When a bathroom fan stops, this part must close its outdoor outlet by itself, without power, and it must open 10 degrees at 13 Pa. It hangs from two lugs, 7 mm wide, centred 33 mm either side of the middle and curled into eyes of 5.0 mm inside diameter. From the eyes' axis, the 101.6 mm bore is centred 54.5 mm below; the mesh it closes against has its front 1.5 mm behind, with its outermost upright wires 57.15 mm either side. Flat metal lies 2.5 mm behind the axis at the hinge, and a roof stops the swing at about 50 degrees. It lives outdoors, gets painted over and gathers dirt; 50,000 a year.

Only 5.7 N mm is available at the hinge (13 Pa × 8,107 mm² × 54.5 mm), so weight alone does the closing. I use 0.6 mm galvanised steel, blanked, dished and rolled along the top, which gives 59 g.

The rolled edge is a 4.2 mm bead that turns in the eyes with 0.4 mm of radial play for paint and dirt. Slots 8 mm wide let the lugs through and keep the flap centred.

The middle stands forward of the axis, which puts the centre of gravity 1.3 mm in front. That leaves 0.75 N mm to close the last of the gap, against about 0.49 N mm of friction. A 26 degree bevel brings the rim back 3 mm onto the mesh. The rim runs 58 mm from the centre, past the bore and over the outermost wires.

It opens 10 degrees at 12.6 Pa with a free hinge but needs 13.7 Pa with friction of 0.4, a small miss. Thinner sheet would cure it but hold less well against draughts.

The model, in FreeCAD:

```python
"""Flap. The origin lies on the hinge's axis."""

from math import cos, radians, sin, tan

import FreeCAD as App
import Part
from FreeCAD import Vector

T, PIPE_T = 0.6, 0.5  # stock sheets at the two ends of 26 gauge, which is 0.55 with its zinc
RELIEF = 1  # slot or land beside a bend
PLATE_H = 143
PORT_Z = PLATE_H / 2
BEAD_R, BEAD_CURL = 1.5, 290
EYE_R = 2.5
LUG_Y = 33
HINGE_X, HINGE_Z = 2 * T + EYE_R, 126
WIRE_D = 0.6
WIRE_SINK = 0.1  # crossing wires are welded into each other
SCREEN_X = T + PIPE_T
SEAT_X = SCREEN_X + 2 * WIRE_D - WIRE_SINK
FLAP_R, SLOT_W, SLOT_H = 58, 8, 3.5
DISH_R, BEVEL, BEVEL_R = 50, 26, 2  # the bevel runs on up both sides, so that the lip seats there too
BEAD_W = 2 * (DISH_R - RELIEF)


def polar(center, radius, angle):
    """Point on a bend; a negative radius puts it on the opposite side."""
    return center + Vector(radius * cos(radians(angle)), radius * sin(radians(angle)), 0)


def setback(radius, angle, t=T):
    """From the start of a bend to the corner where its two middle lines would meet."""
    return (radius + t / 2) * tan(radians(angle / 2))


def line(start, end):
    return Part.LineSegment(start, end).toShape()


def bend(center, radius, start, end):
    middle = (start + end) / 2
    return Part.Arc(*[polar(center, radius, a) for a in (start, middle, end)]).toShape()


def section():
    """Half the flap's cross-section: a flat middle, and a bevel that brings its lip down on the screen."""
    corner, drop = setback(BEVEL_R, BEVEL), HINGE_X + BEAD_R - SEAT_X
    inner, outer = BEVEL_R, BEVEL_R + T
    z = PORT_Z - HINGE_Z
    first = Vector(BEAD_R - BEVEL_R, DISH_R - corner, z)
    second = Vector(BEAD_R + T - drop + BEVEL_R, DISH_R + drop / tan(radians(BEVEL)) + corner, z)
    middle = [Vector(BEAD_R, 0, z), Vector(BEAD_R + T, 0, z)]
    lip = [Vector(second.x - inner, FLAP_R, z), Vector(second.x - outer, FLAP_R, z)]
    edges = [
        line(middle[0], middle[1]),
        line(middle[1], polar(first, outer, 0)),
        bend(first, outer, 0, BEVEL),
        line(polar(first, outer, BEVEL), polar(second, -inner, BEVEL)),
        bend(second, -inner, BEVEL, 0),
        line(polar(second, -inner, 0), lip[0]),
        line(lip[0], lip[1]),
        line(lip[1], polar(second, -outer, 0)),
        bend(second, -outer, 0, BEVEL),
        line(polar(second, -outer, BEVEL), polar(first, inner, BEVEL)),
        bend(first, inner, BEVEL, 0),
        line(polar(first, inner, 0), middle[0]),
    ]
    return Part.Face(Part.Wire(edges))


side = section().extrude(Vector(0, 0, HINGE_Z - PORT_Z))
dish = section().revolve(Vector(0, 0, PORT_Z - HINGE_Z), Vector(-1, 0, 0), 180)

hinge = Vector(0, 0, -BEAD_W / 2)
curl = Part.Wire([
    line(polar(hinge, BEAD_R, 0), polar(hinge, BEAD_R + T, 0)),
    bend(hinge, BEAD_R + T, 0, BEAD_CURL),
    line(polar(hinge, BEAD_R + T, BEAD_CURL), polar(hinge, BEAD_R, BEAD_CURL)),
    bend(hinge, BEAD_R, BEAD_CURL, 0),
])
bead = Part.Face(curl).extrude(Vector(0, 0, BEAD_W))
bead.rotate(Vector(0, 0, 0), Vector(1, 0, 0), 90)

slots = [
    Part.makeBox(T, SLOT_W, SLOT_H, Vector(BEAD_R, y - SLOT_W / 2, -SLOT_H))
    for y in (-LUG_Y, LUG_Y)
]

dish = dish.multiFuse([side, side.mirror(Vector(0, 0, 0), Vector(0, 1, 0))]).removeSplitter()
result = dish.fuse(bead).cut(slots).removeSplitter()
Part.show(result)
```
